A vacuum gauge with a plain 12.7 mm tube plugs into the side of a cryopump. Design the body of that coupling. Distances are from its joint face on the vessel, outward.
- Vessel side: 42 mm face with four M4 threads on 33 mm and a 16 mm bore 5 mm deep. A 16 × 2.5 mm O-ring lies in a step 22.6 mm across and 1.9 mm deep, whose inner wall this part supplies.
- Tube seal: 12.42 × 1.78 mm O-ring, pushed inward by a loose ferrule 17.3 mm across with a 13 mm bore.
- Brass nut: M22 × 1, 26 mm outside, drives the ferrule.
- A shield at about 80 K begins 20 mm inside the joint face. The vessel's 14 mm passage would let the tube reach it; it must not.
- Atmosphere pushes the tube inward with 13 N.
- Coupling, nut and plug together: at most 81 mm long.
- Leak-tight at 1e-9 mbar; 300 a year.

The main danger is a tube pushed in too far: it would touch the shield and carry heat into it. So the 13 mm bore ends in a shoulder 19 mm out from the joint face, where it narrows to 11 mm. The 12.7 mm tube stops there, and the shoulder takes the 13 N.

At the outer end the bore opens through a 45° cone to 17.5 mm. The nut presses the ferrule, and the cone drives the O-ring onto the tube, so the tube itself needs no groove or thread.

The vessel end is a flange 42 mm across and 7 mm thick with four 4.5 mm holes. Its 15.85 mm pilot, 4 mm long, centres the port and backs the O-ring.

Between them is a 19 mm neck. The M22 × 1 thread runs from 22 to 35 mm and passes inside the screw heads with 2 mm to spare. The port is turned from 304 bar, which suits high vacuum, and drilled on the mill.

The model, in FreeCAD:

```python
"""Gauge port."""

from math import cos, radians, sin

import FreeCAD as App
import Part
from FreeCAD import Vector

CLEAR = {4: 4.5, 5: 5.5, 6: 6.6}  # clearance holes
STUB_D = 19
PAD_D, PAD_T, PAD_PCD, PAD_PILOT, PILOT_H, PAD_BORE = 42, 7, 33, 16, 4, 13  # flange, its screw circle, the vessel's bore, pilot length, tube bore
GAUGE_NECK = 22
GAUGE_L = 35
GAUGE_THREAD = 22
GAUGE_GLAND = 17.5
GAUGE_SEAT = 5
TUBE_STOP, STOP_BORE = 19, 11  # the shoulder that keeps the tube off the shield


def polar(r, *angles):
    return [(r * cos(radians(a)), r * sin(radians(a))) for a in angles]


def circle_of(r, n, start=0):
    return polar(r, *[start + i * 360 / n for i in range(n)])


PAD_SCREWS = circle_of(PAD_PCD / 2, 4, 45)


def rod(d, z0, z1, x=0, y=0):
    return Part.makeCylinder(d / 2, z1 - z0, Vector(x, y, z0))


def holes(places, d, z0, z1):
    return [rod(d, z0, z1, x, y) for x, y in places]


def rims(piece, *places):
    """The round edges at (diameter, z)."""
    return [
        e
        for e in piece.Edges
        if isinstance(e.Curve, Part.Circle)
        for d, z in places
        if abs(2 * e.Curve.Radius - d) < 0.25 and (e.Curve.Center - Vector(0, 0, z)).Length < 0.01
    ]


def pad():
    piece = rod(PAD_D, 0, PAD_T)
    piece = piece.makeChamfer(0.5, rims(piece, (PAD_D, 0), (PAD_D, PAD_T)))
    piece = piece.fuse(rod(PAD_PILOT - 0.15, -PILOT_H, 0))
    return piece.cut(holes(PAD_SCREWS, CLEAR[4], 0, PAD_T))


port = pad()
port = port.fuse(rod(STUB_D, 0, GAUGE_NECK))
port = port.fuse(rod(GAUGE_THREAD, GAUGE_NECK, GAUGE_L)).removeSplitter()
port = port.makeChamfer(0.7, rims(port, (GAUGE_THREAD, GAUGE_L)))
port = port.cut(rod(STOP_BORE, -PILOT_H, GAUGE_L))
port = port.cut(rod(PAD_BORE, TUBE_STOP, GAUGE_L))
slope = (GAUGE_GLAND - PAD_BORE) / 2
port = port.cut(rod(GAUGE_GLAND, GAUGE_L - GAUGE_SEAT + slope, GAUGE_L))
port = port.cut(
    Part.makeCone(PAD_BORE / 2, GAUGE_GLAND / 2, slope, Vector(0, 0, GAUGE_L - GAUGE_SEAT))
)  # drives the O-ring onto the tube

result = port.removeSplitter()
Part.show(result)
```
